- Turns a dividing head's eccentric sleeve by 90 degrees, to drop the worm clear of its wheel. 400 a year.
- Datum: the sleeve's axis; angles anticlockwise from the front, in mesh.
- Sleeve: 50 mm, flush with the housing's rear face, in an O-ring groove 54 mm wide that needs a lid. Three M5 threads at 19 mm radius, at 140, 215 and 290 degrees.
- Worm spacer: 20 mm, turning, 5 mm off the axis at 35 degrees.
- Housing: an M8 clamp screw with a 16 mm washer, 38 mm out at -15 degrees. Release turns it toward positive angles; wear needs 8 degrees back.
- A stop screw sets the mesh, pointing along the 38 mm circle, its tip 12 mm beyond -104 degrees.
- Handle: M12 x 1.25, 60 mm out at 15 degrees. Released, it comes 15 mm from the table.
- The worm pushes the sleeve with 1.5 kN lengthways and 2.7 Nm toward release.

One flat plate does four jobs here: it turns the sleeve, locates it lengthways, closes its seal groove and sets the mesh. It is milled from mild steel, 14 mm thick, and blackened.

The 60 mm hub covers the 54 mm groove. A 21 mm hole, off centre like the worm, clears the turning spacer by 0.5 mm.

A curved slot, 9 mm wide, runs round the M8 clamp screw. One end meets the screw after 90 degrees and stops the release. The other leaves 8 degrees for wear. Tightened, the screw holds the plate on the housing and so takes the worm's lengthways push. The 2.7 Nm is only 2.7 / 0.038 = 71 N at the screw.

The rim round the slot is 24 mm wide. Its rounded end meets the stop screw, which resets the mesh.

The arm's end has a 12 mm radius, which passes the table by about 3 mm. Inside corners are rounded to 7 mm for the cutter.

The part in CadQuery (millimetres):

```python
"""Worm lever."""

from math import cos, degrees, radians, sin
import cadquery as cq


def polar(r, angle):
    return r * cos(radians(angle)), r * sin(radians(angle))


THROW = 5
THROW_ANGLE = 35
RELEASE, WEAR_ANGLE = 90, 8  # the sleeve turns from the mesh stop until the worm is clear; with the stop backed off, it takes up 0.35 of wear
WORM_IN_SLEEVE = polar(THROW, THROW_ANGLE)
LEVER_SLOT_R, LEVER_SLOT_ANGLE, LEVER_SLOT_W, LEVER_RIM = 38, -15, 9, 12
SLOT_START = LEVER_SLOT_ANGLE - RELEASE + degrees((LEVER_SLOT_W - 8) / 2 / LEVER_SLOT_R)
LEVER_T = 14
WORM_SEAL = (20, 30, 7)
SLEEVE_TAPS = [polar(19, THROW_ANGLE + 180 + angle) for angle in (-75, 0, 75)]
HANDLE_R, HANDLE_ANGLE = 60, 15
LEVER_HUB_R, LEVER_BLEND, LEVER_HANDLE = 30, 7, polar(HANDLE_R, HANDLE_ANGLE)
LEVER_SEAT = 12  # thread diameter


def lever_slot(width):
    """Curved slot with round ends, as thick as the lever."""
    start, end = SLOT_START, LEVER_SLOT_ANGLE + WEAR_ANGLE
    inner, outer = LEVER_SLOT_R - width / 2, LEVER_SLOT_R + width / 2

    def tip(angle, side):
        x, y = polar(LEVER_SLOT_R, angle)
        dx, dy = polar(width / 2, angle + side * 90)
        return x + dx, y + dy

    return (
        cq.Workplane("XY")
        .moveTo(*polar(outer, start))
        .threePointArc(polar(outer, (start + end) / 2), polar(outer, end))
        .threePointArc(tip(end, 1), polar(inner, end))
        .threePointArc(polar(inner, (start + end) / 2), polar(inner, start))
        .threePointArc(tip(start, -1), polar(outer, start))
        .close()
        .extrude(LEVER_T)
    )


handle = (
    cq.Workplane("XY")
    .moveTo(LEVER_HANDLE[0] / 2, LEVER_HANDLE[1] / 2)
    .slot2D(HANDLE_R + 2 * LEVER_RIM, 2 * LEVER_RIM, HANDLE_ANGLE)
    .extrude(LEVER_T)
)

# inside corners: hub to slot rim, slot rim to handle, handle to hub
rim_corner = cq.selectors.NearestToPointSelector((-14.76, -26.12, LEVER_T / 2))
handle_corner = cq.selectors.NearestToPointSelector((48.52, 0.58, LEVER_T / 2))
hub_corner = cq.selectors.NearestToPointSelector((23.45, 18.71, LEVER_T / 2))

lever = (
    cq.Workplane("XY")
    .circle(LEVER_HUB_R)
    .extrude(LEVER_T)
    .union(lever_slot(2 * LEVER_RIM))
    .union(handle)
    .edges("|Z")
    .edges(rim_corner + handle_corner + hub_corner)
    .fillet(LEVER_BLEND)
    .cut(lever_slot(LEVER_SLOT_W))
)

# holes, with the counterbores in the underside
screw_holes = cq.Workplane("XY").pushPoints(SLEEVE_TAPS).circle(5.5 / 2).extrude(LEVER_T)
counterbores = cq.Workplane("XY").pushPoints(SLEEVE_TAPS).circle(10 / 2).extrude(5.5)
worm_hole = cq.Workplane("XY").moveTo(*WORM_IN_SLEEVE).circle((WORM_SEAL[0] + 1) / 2).extrude(LEVER_T)
handle_seat = cq.Workplane("XY").moveTo(*LEVER_HANDLE).circle(LEVER_SEAT / 2).extrude(LEVER_T)

result = lever.cut(screw_holes).cut(counterbores).cut(worm_hole).cut(handle_seat)
```
